- Holds a rod radio antenna upright beside a robot's body.
- Datum: on the body's side wall, midway between two M5 nuts that lie 20 mm apart on a level line.
- A foam seal with 1 mm washers lies between wall and part.
- Antenna: M12 stud, 11 long, with a 17 mm nut below. Its foot stands 22 above the datum, 29 out from the wall and 10 forward. The rod rises 477 mm from there and weighs 140 g.
- Load: a 20 N knock at the rod's tip, any direction.
- Room: the antenna lead's bush begins 26 mm rearward. The fender below lifts to within 11 mm under the datum when removed.
- Outdoors, −10 to 60 °C.
- 200 needed each year.

A 20 N knock at the tip acts 499 mm above the screws, which makes 10 N m. An angle folded from 4 mm 5052 sheet takes it. Across the two screw holes, 37 mm of width remains, so the stress is about 100 MPa. In 2 mm sheet it would be about 400, far past yield.

The upright leaf is 48 mm wide and reaches 9 mm below the screws, which leaves the fender 2 mm when it lifts. Rearward it ends at 22 mm, clear of the lead's bush.

The level leaf reaches 45 mm out from the wall and has a 12.5 mm hole for the antenna's stud. With 4 mm of sheet, the 11 mm stud still leaves full thread for its nut. The piece is laser cut, folded, tumbled and powder coated.

The model, in build123d:

```python
"""Antenna bracket, drawn where it sits on the robot.

The origin is on the floor under the robot's middle; -y is forward, z is up and -x leads out from the wall.
The brief's datum lies at (-174, -242, 361).
"""

import math
from build123d import *

X = Vector(1, 0, 0)
Z = Vector(0, 0, 1)
DOWN = (Align.CENTER, Align.CENTER, Align.MAX)
CLEAR = {3: 3.4, 4: 4.5, 5: 5.5, 6: 6.6, 8: 9}  # ISO 273 clearance holes
GAP = 1


def both(*values):
    return [s * v for v in values for s in (-1, 1)]


def slope(degrees):
    return math.tan(math.radians(degrees))


FRAME_X = 170
ANTENNA_SEAT = (242, 361)
ANTENNA_SCREWS = [(ANTENNA_SEAT[0] + y, ANTENNA_SEAT[1]) for y in both(10)]
SHEET = 2
SIDE_GAP = 2
BODY_X = FRAME_X + SIDE_GAP + SHEET
ANTENNA_AT = (-203, -252)
ANTENNA_FOOT = 383
BRACKET_T = 4


def at(point, z=Z, x=None):
    return (Plane(point, z_dir=z) if x is None else Plane(point, x, z)).location


def on(face, points):
    """Places at points of a face, which is a height, a plane or a place."""
    face = Pos(0, 0, face) if isinstance(face, (int, float)) else face.location if isinstance(face, Plane) else face
    return [face * Pos(*point) for point in points]


def drill(places, d, depth):
    with Locations(*places):
        Cylinder(d / 2, depth, align=DOWN, mode=Mode.SUBTRACT)


def fold(facets, t, radius=None):
    """Sheet of thickness t behind anticlockwise facets, bent wherever two of them share an edge."""
    radius = radius or t
    facets = [[Vector(p) for p in facet] for facet in facets]
    sides = [list(zip(f, f[1:] + f[:1])) for f in facets]
    normals = [sum((a.cross(b) for a, b in side), Vector()).normalized() for side in sides]
    hinges = [(i, j, a, b) for i in range(len(facets)) for j in range(i) for a, b in sides[i] if (b, a) in sides[j]]
    solids = []
    for i, j, a, b in hinges:
        along, angle = (b - a).normalized(), normals[i].get_angle(normals[j])
        into = {i: normals[i].cross(along), j: along.cross(normals[j])}
        reach = radius + t if normals[i].dot(into[j]) < 0 else -radius
        setback, ends = abs(reach) * slope(angle / 2), {}
        for k, way in into.items():
            kept, ends[k] = [], []
            for p, q in zip(facets[k], facets[k][1:] + facets[k][:1]):
                u, v = (p - a).dot(way) - setback, (q - a).dot(way) - setback
                kept += [p] * (u > 0)
                if (u > 0) != (v > 0):
                    kept.append(p + (q - p) * (u / (u - v)))
                    ends[k].append(((kept[-1] - a).dot(along), len(kept) - 1))
            facets[k] = kept
        low, high = max(min(e)[0] for e in ends.values()), min(max(e)[0] for e in ends.values())
        for k in into:
            for (s, index), end in zip(sorted(ends[k]), (low, high)):
                if abs(s - end) < 2 * t:
                    facets[k][index] += along * (end - s)
        start = a + into[i] * setback
        edge = [start + along * s - normals[i] * depth for s, depth in ((low, 0), (high, 0), (high, t), (low, t))]
        solids.append(Solid.revolve(Face(Wire.make_polygon(edge)), angle, Axis(start - normals[i] * reach, normals[i].cross(normals[j]))))
    solids += [Solid.extrude(Face(Wire.make_polygon(f)), n * -t) for f, n in zip(facets, normals)]
    return solids[0].fuse(*solids[1:], tol=1e-5).clean()


x, mid = ANTENNA_AT[0] - 16, -ANTENNA_SEAT[0]
near, far, low = mid + 22, mid - 26, ANTENNA_SCREWS[0][1] - 9
inner = -BODY_X - GAP
facets = [[(inner, near, low), (inner, near, ANTENNA_FOOT), (inner, far, ANTENNA_FOOT), (inner, far, low)],
          [(inner, near, ANTENNA_FOOT), (x, near, ANTENNA_FOOT), (x, far, ANTENNA_FOOT), (inner, far, ANTENNA_FOOT)]]
with BuildPart() as bracket:
    add(fold(facets, BRACKET_T))
    drill([at((inner, -y, z), X) for y, z in ANTENNA_SCREWS], CLEAR[5], BRACKET_T)
    drill(on(ANTENNA_FOOT, [ANTENNA_AT]), 12.5, BRACKET_T)

result = bracket.part
```
